- On/off key of a toy remote, pressed anywhere along its length.
- Heights from the table. The case's face is 1 mm thick, z 23 to 24.
- Opening: 14.4 x 7.9 mm, corner radius 2.7 mm.
- Under its middle stands a tactile switch with a 3.4 mm plunger. The plunger's top is at z 18.5, and it needs 1.6 N over 0.25 mm and returns by itself.
- The key must not fall out or hold the switch down.
- It is dropped in with the case lying face down, before the board goes on.
- 200,000 a year.

The switch already has a spring, so the key can be a loose cap trapped between face and plunger. It is one ABS moulding with no clip or hinge.

The cap is 14 x 7.5 mm, 0.2 mm clear all round, and stands 2 mm proud of the face. A flange 0.9 mm wide keeps it in. The flange's top is 0.3 mm below the face, so moulding tolerance can't press the switch. A round stem, 2.4 mm at its foot, reaches down to the plunger.

Pressed at one end, the key rocks until the far flange catches under the face. It then works as a lever. The tilted stem bears on the rim of its foot, 1.2 mm from the middle toward the finger, so 1.6 x (7.9 + 1.2)/14.9 = 0.98 N at the end closes the switch. The cap is hollow from below, with a 1.2 mm top, so the face has no thick section behind it apart from the stem.

The model, in CadQuery:

```python
"""Long key."""

from math import radians, tan
import cadquery as cq

WALL = 1.2
DRAFT = 1.0
PIN_DRAFT = 0.6
SWITCH_HEIGHT = 3.5
PLUNGER_HEIGHT = 2.5
KEY_LIFT = 0.3  # free play over each key's flange, so that no key is held down
REMOTE_WALL = 1.0
REMOTE_TOP = 24
REMOTE_CEILING = REMOTE_TOP - REMOTE_WALL
LONG_KEY = (14, 7.5)
KEY_TOP = 26
RADIO_BOARD = (138, 60, 1.0)
RADIO_BOARD_Z = 11.5
RADIO_BOARD_TOP = RADIO_BOARD_Z + RADIO_BOARD[2]


def long_key(by=0, z=0):
    """The key's rounded outline, grown by an offset, at height z."""
    return (
        cq.Sketch()
        .rect(LONG_KEY[0] + 2 * by, LONG_KEY[1] + 2 * by)
        .vertices()
        .fillet(2.5 + by)
        .moved(cq.Location(cq.Vector(0, 0, z)))
    )


KEY_FOOT, KEY_FLANGE = RADIO_BOARD_TOP + SWITCH_HEIGHT + PLUNGER_HEIGHT, REMOTE_CEILING - KEY_LIFT

cap = (
    cq.Workplane("XY")
    .placeSketch(long_key(0, KEY_FLANGE), long_key(-0.05, KEY_TOP - 0.5), long_key(-0.6, KEY_TOP))
    .loft(ruled=True)
)
flange = cq.Workplane("XY").placeSketch(long_key(0.9, KEY_FLANGE - 1)).extrude(1)
cavity = (
    cq.Workplane("XY")
    .placeSketch(long_key(-1, KEY_FLANGE - 1))
    .extrude(KEY_TOP - WALL - (KEY_FLANGE - 1), taper=DRAFT)
)

# the pin has its diameter at the foot and widens toward the cap by the draft
pin_height = KEY_TOP - WALL - KEY_FOOT
pin = (
    cq.Workplane("XY", origin=(0, 0, KEY_FOOT))
    .circle(2.4 / 2)
    .workplane(offset=pin_height)
    .circle(2.4 / 2 + pin_height * tan(radians(PIN_DRAFT)))
    .loft(ruled=True)
)

result = cap.union(flange).cut(cavity).union(pin)
```
